Four 12 V batteries, 6.2 kg each and 77 x 181 x 167 mm, must slide out of the rear of a tracked saw as one pack that is loaded, linked and clamped on a bench. In mm from the wheel spindle (x), the machine's middle (y) and the floor (z), the pack stands two by two against a lid at x = 883; the box around it has its floor at z = 279, side walls at y = ±183 and a front wall at x = 718, and clamp bars lie over the batteries with their tops at z = 460. Two battery leads and their plug pass the front upper left corner as the pack is drawn out; 200 a year, in a damp, jolting machine.

Hands and spanners must reach the batteries from the side, so the drawer has no side walls; the box supplies them. What remains is an L: a floor and a front wall, laser-cut from 3 mm DC01 with one bend. The floor's rear edge is welded to the lid.

Inside, front wall to lid is 155 mm, for two batteries of 77 mm and 1 mm of play. The sheet is 360 mm wide, slightly narrower than the pack, so its edges do not scrape the box. The front wall rises to z = 460, level with the clamp bars that are fixed to it.

In the box, the floor lies on the box's own. Carried by the lid, it is a cantilever, for the front wall has nothing under it; without counting on the clamp bars, 250 N spread over 155 mm gives 250 x 155 / 2 = 19,400 Nmm, or 36 MPa, about a quarter of the 140 MPa at which DC01 may yield.

A notch 30 mm wide and 15 mm deep in the upper left corner passes the leads and plug. A radius in the inner corner alone would leave the notch's laser-cut edges and its two outer corners sharp, and they can cut the leads' insulation. So all three corners are rounded to 5 mm, and the notch's edges to 1 mm on both faces of the sheet, by hand on the flat blank. This edge round runs on along the front wall's top and the drawer's left edge, so that it ends in no step under the leads.

The model, in CadQuery:

```python
"""Battery drawer."""

import cadquery as cq

BEAM_X = (68, 715)
BOX_T = 3
BOX_X = (BEAM_X[1], 883)
BOX_Y = 186
BOX_Z = (276, 466)
BATTERY, BATTERY_PLAY = (77, 181, 167), 1
CLAMP_RISE = 8
DRAWER_NOTCH = (30, 15, 5)  # width, depth and corner radius
NOTCH_EDGE = 1  # round on both faces of the sheet, which spares the leads' insulation

DRAWER_X = BOX_X[1] - 2 * BATTERY[0] - BATTERY_PLAY  # inside its front wall
BATTERY_Z = BOX_Z[0] + 2 * BOX_T
BATTERY_TOP = BATTERY_Z + BATTERY[2]
CLAMP_Z = BATTERY_TOP + CLAMP_RISE

front, under, top, half = DRAWER_X - BOX_T, BATTERY_Z - BOX_T, CLAMP_Z + BOX_T, BOX_Y - 2 * BOX_T
w, depth, radius = DRAWER_NOTCH

# the bent sheet, with an inside radius of its own thickness
drawer = (
    cq.Workplane("XZ")
    .moveTo(front, top)
    .lineTo(front, under + 2 * BOX_T)
    .tangentArcPoint((front + 2 * BOX_T, under), relative=False)
    .lineTo(BOX_X[1], under)
    .lineTo(BOX_X[1], under + BOX_T)
    .lineTo(front + 2 * BOX_T, under + BOX_T)
    .tangentArcPoint((front + BOX_T, under + 2 * BOX_T), relative=False)
    .lineTo(front + BOX_T, top)
    .close()
    .extrude(half, both=True)
)

# the two battery leads and their plug pass here as the drawer is drawn out
notch = (
    cq.Workplane("YZ", origin=(front, -half, top))
    .rect(2 * w, 2 * depth)
    .extrude(BOX_T)
    .edges("|X")
    .fillet(radius)
)
drawer = drawer.cut(notch)

# the notch's outer corners
middle = front + BOX_T / 2
drawer = drawer.edges(
    cq.selectors.NearestToPointSelector((middle, -half, top - depth))
    + cq.selectors.NearestToPointSelector((middle, w - half, top))
).fillet(radius)

# from the notch's floor it runs on along all edges that join smoothly
drawer = drawer.edges("|Y").edges(">>Z[-2]").fillet(NOTCH_EDGE)

result = drawer
```
